- Links the yoke of an air slide to the outer ring of a lifting bearing. It moves up and down with 94 N and does not turn.
- Datum: the bearing's axis and top face. Distances are toward the slide.
- Bearing's outer ring: 78 mm outside, 72.8 inside.
- Yoke: top at height 0, from 44 to 72.5, 50 wide; M4 threads at 49 and 69, 20 either side of centre.
- A clamp below holds the ring, with two M4 threads at 39, 20 either side.
- Inside the ring a disc rim turns, 64 mm across.
- Tooling may sweep over everything from height 5 upward.
- Indoor use, wiped with cleaner. 120 a year.

The tooling's sweep at height 5 leaves room for a flat plate only, 4 mm thick, with no screw head standing above it. It is milled from 6061-T6, which is light and needs no coating.

Button heads sit in pockets 2.2 mm deep, which leave 1.8 mm under them. The clamp's screws are countersunk. Three screws hold the plate to the yoke, and the fourth hole stays empty.

The end toward the bearing is cut to a 36.5 mm radius. The plate then covers 2.5 mm of the outer ring, stays off the inner one and clears the turning rim by 4.5 mm.

The weakest section is at the nearer pockets, where 30 mm keeps its full thickness. If all 94 N acted at the bearing's axis, 49 mm away, the stress would be 94 x 49/80 = 58 MPa, about a fifth of the alloy's yield strength.

The model, in build123d:

```python
"""Lift plate. The bearing's axis, here called the spindle's, stands at x = 94 and its top face at z = 145.5; the slide lies toward -x."""

import math
from build123d import *

CLEAR = {3: 3.4, 4: 4.5, 5: 5.5}  # clearance holes
SUNK_HEAD = 9  # countersink for ISO 10642 M4
SPINDLE_X = 94
NOTCH_W = 10
SLIDE_W = 50
YOKE_Z = 137.5
YOKE_T = 8
PLATE_Z = YOKE_Z + YOKE_T
PLATE_X, PLATE_END, PLATE_T, PLATE_BITE_R, POCKET_DEPTH = 18.5, 63, 4, 36.5, 2.2
PLATE_RELIEF = (69.5, 75, 0.5)  # curved band about the spindle: radii, depth
PLATE_Y = 20
PLATE_SCREWS = [(x, s * PLATE_Y) for s in (-1, 1) for x in (45, 25)]  # the last one stays empty
CLAMP_SCREWS = [(55, s * PLATE_Y) for s in (-1, 1)]
CUT = Mode.SUBTRACT


def notches(places, z, way=None, width=NOTCH_W):
    """Round-ended notches, open toward the nearer side or the way given."""
    with BuildSketch(Plane.XY.offset(z), mode=Mode.PRIVATE) as outline:
        for x, y in places:
            with Locations(Location((x, y), math.copysign(90, y) if way is None else way)):
                Circle(width / 2)
                Rectangle(width, width, align=(Align.MIN, Align.CENTER))
    return outline.sketch


top = PLATE_Z + PLATE_T
with BuildPart() as plate:
    with BuildSketch(Plane.XY.offset(PLATE_Z)):
        with Locations((PLATE_X, 0)):
            Rectangle(PLATE_END - PLATE_X, SLIDE_W, align=(Align.MIN, Align.CENTER))
        with Locations((SPINDLE_X, 0)):
            Circle(PLATE_BITE_R, mode=CUT)
    extrude(amount=PLATE_T)
    with BuildSketch(Plane.XY.offset(top)):
        with Locations((SPINDLE_X, 0)):
            Circle(PLATE_RELIEF[1])
            Circle(PLATE_RELIEF[0], mode=CUT)
    extrude(amount=-PLATE_RELIEF[2], mode=CUT)
    extrude(notches(PLATE_SCREWS, top - POCKET_DEPTH), PLATE_T, mode=CUT)
    with Locations(*[(x, y, top) for x, y in PLATE_SCREWS]):
        Hole(CLEAR[4] / 2)
    with Locations(*[(x, y, top) for x, y in CLAMP_SCREWS]):
        CounterSinkHole(CLEAR[4] / 2, SUNK_HEAD / 2, PLATE_T, 90)

result = plate.part
```
